- Ties the lower edge of a robot's sheet-metal housing to its floor plate, once on the left and once on the right. 100 a year.
- The housing wall is 1.2 mm sheet steel, upright and curved, with an inside radius of 328.8 mm. Take the centre of that curve as datum, x along the robot and y outward.
- The floor plate is flat, 4 mm thick, and passes under the wall's lower edge. It has a 4.5 mm hole at x = 105, y = 296 for an M4 x 8 button screw, driven from below.
- The housing is lifted off for service, so the joint must stand repeated use. Nobody can reach the inside with a spanner when the housing is on.

A 1.2 mm wall can't hold an M4 thread, and a loose nut inside couldn't be reached. So I weld a small tapped plate to the wall, lying flat on the floor plate.

It is 4 mm DC01, laser-cut and tapped. The 8 mm screw passes 4 mm of floor plate and fills the whole 4 mm of thread, ending flush.

The plate is 26 mm wide. Its outer edge follows the wall's 328.8 mm curve, which gives a close fit along the full weld. The hole lies about 15 mm from that edge, clear of the weld, and 10 mm from the inner edge.

The plate is flat, with its thread right through, so the same piece turned over fits the other side. It is powder coated with the housing, with a silicone plug in the thread, since the coat would jam the screw.

The part in build123d (millimetres):

```python
"""Cowl foot. The origin lies 64 mm outward (+y) of the centre of the wall's curve, at half the plate's thickness."""

from math import atan2, cos, degrees, radians, sin
from build123d import *

SUB, KEEP = Mode.SUBTRACT, Mode.INTERSECT
LEFT, RIGHT = SIDES = (-1, 1)
UP = Rot(0, 0, 0)


def sind(a):
    return sin(radians(a))


def cosd(a):
    return cos(radians(a))


def polar(r, a, about=(0, 0)):
    return about[0] + r * cosd(a), about[1] + r * sind(a)


def grid(dx, dy, about=(0, 0)):
    return [(about[0] + i * dx / 2, about[1] + j * dy / 2) for i in SIDES for j in SIDES]


def boss(d, z0, z1, spots=((0, 0),), at=UP, mode=Mode.ADD):
    with Locations(*[at * Pos(x, y, (z0 + z1) / 2) for x, y in spots]):
        Cylinder(d / 2, abs(z1 - z0), mode=mode)


def bore(d, z0, z1, spots=((0, 0),), at=UP):
    boss(d, z0, z1, spots, at, SUB)


def slab(face, z0, z1, at=UP, mode=Mode.ADD):
    extrude(at * Pos(0, 0, z0) * face, amount=z1 - z0, dir=at.z_axis.direction, mode=mode)


def polygon(points, corner=0):
    face = Face(Wire.make_polygon(points))
    return face.fillet_2d(corner, face.vertices()) if corner else face


def rectangle(w, h, corner=0, about=(0, 0)):
    a, b, c, d = grid(w, h, about)
    return polygon([a, c, d, b], corner)


SHELL_T = 1.2
END_R, END_X, FLANK_R, FLANK_Y = 250, 48, 330, 64  # an oval of four arcs, 596 x 532
END_ANGLE = degrees(atan2(FLANK_Y, END_X))
FLOOR_T = 4
COWL_FEET = [(105, -232), (105, 232)]


def oval(grow=0):
    arcs = [((END_X, 0), END_R, 0, END_ANGLE), ((0, -FLANK_Y), FLANK_R, 90, 90 - END_ANGLE), ((-END_X, 0), END_R, 180, END_ANGLE), ((0, FLANK_Y), FLANK_R, 270, 90 - END_ANGLE)]
    return Face(Wire([Edge.make_three_point_arc(*[polar(r + grow, middle + k * half, centre) for k in (-1, 0, 1)]) for centre, r, middle, half in arcs]))


with BuildPart() as foot:
    slab(rectangle(26, 50, 3, (COWL_FEET[1][0], COWL_FEET[1][1] + 15)), -FLOOR_T / 2, FLOOR_T / 2)
    slab(oval(-SHELL_T), -FLOOR_T, FLOOR_T, mode=KEEP)
    bore(4, -2, 2, COWL_FEET[1:])

result = foot.part
```
